This plate is the backbone of a 12-port panel: everything hangs on it. Datum: plate centre, back face z = 0.

Six bracket uprights support its back between y = ±20.2 and ±22.5. Four spring hooks at x = ±100.5, 11.1 wide, have their arms' inner faces at y = ±26.1 and their noses at ±24.5; their undersides are at z = 1.9, and 0.2 of that must stay free for labels.

Two groups of six jacks, centred at x = ±54.2, pass through, each group 91.4 × 16.1. At ±49.3, ±5.2 from each group's centre, 5.8 mm bosses pass too. Rims of 107.6 × 27 cover the openings from the front. The clamped stack leaves 1.5 mm for the plate and wants 0.1 to 0.15 mm of nip.

A cord pulls with 75 N near the middle; a frame behind takes 65% of the bending. The plate must also fit face down. Dry rooms, 30,000 a year.

Bending decides the material. With the frame's help the plate carries 0.35 × 75 × 201 / 4 = 1,320 N·mm, and 1.5 mm steel with 39 mm of width beside the openings sees about 90 MPa. Plain DC01 is enough.

A compound die blanks and pierces it in one stroke. Powder coat adds about 0.06 mm a face, which is the nip the stack asks for and still leaves the labels their room under the hooks.

Each group gets one opening, 105.2 × 16.9 mm, that passes jacks and bosses together and stays hidden under its rim. The web between the two openings is 3.2 mm, just over twice the thickness, so it survives piercing.

The notches are 11.8 mm wide and end at y = ±25.9: 0.2 mm clear of the arms and 1.4 mm under the noses. The outline is symmetric both ways, so the plate also clips in reversed.

The part in CadQuery (millimetres):

```python
"""Faceplate."""

import cadquery as cq

ARM_X = 100.5
PLATE_L, PLATE_W, PLATE_T, PLATE_R = 254, 56, 1.5, 1
NOTCH_W, NOTCH_Y, NOTCH_R = 11.8, 25.9, 0.75
CUTOUT_L, CUTOUT_W, CUTOUT_R = 105.2, 16.9, 3
MODULE_X = 54.2
MODULES = [-MODULE_X, MODULE_X]

# a notch at each hook
notches = (
    cq.Workplane("XY")
    .rect(2 * ARM_X, PLATE_W, forConstruction=True)
    .vertices()
    .rect(NOTCH_W, PLATE_W - 2 * NOTCH_Y)
    .extrude(PLATE_T)
)

cutout = cq.Sketch().rect(CUTOUT_L, CUTOUT_W).vertices().fillet(CUTOUT_R)
cutouts = (
    cq.Workplane("XY")
    .pushPoints([(x, 0) for x in MODULES])
    .placeSketch(cutout)
    .extrude(PLATE_T)
)

plate = (
    cq.Workplane("XY")
    .rect(PLATE_L, PLATE_W)
    .extrude(PLATE_T)
    .cut(notches)
    .edges("|Z exc (<X or >X)")
    .fillet(NOTCH_R)
    .edges("|Z and (<X or >X)")
    .fillet(PLATE_R)
    .cut(cutouts)
)

result = plate
```
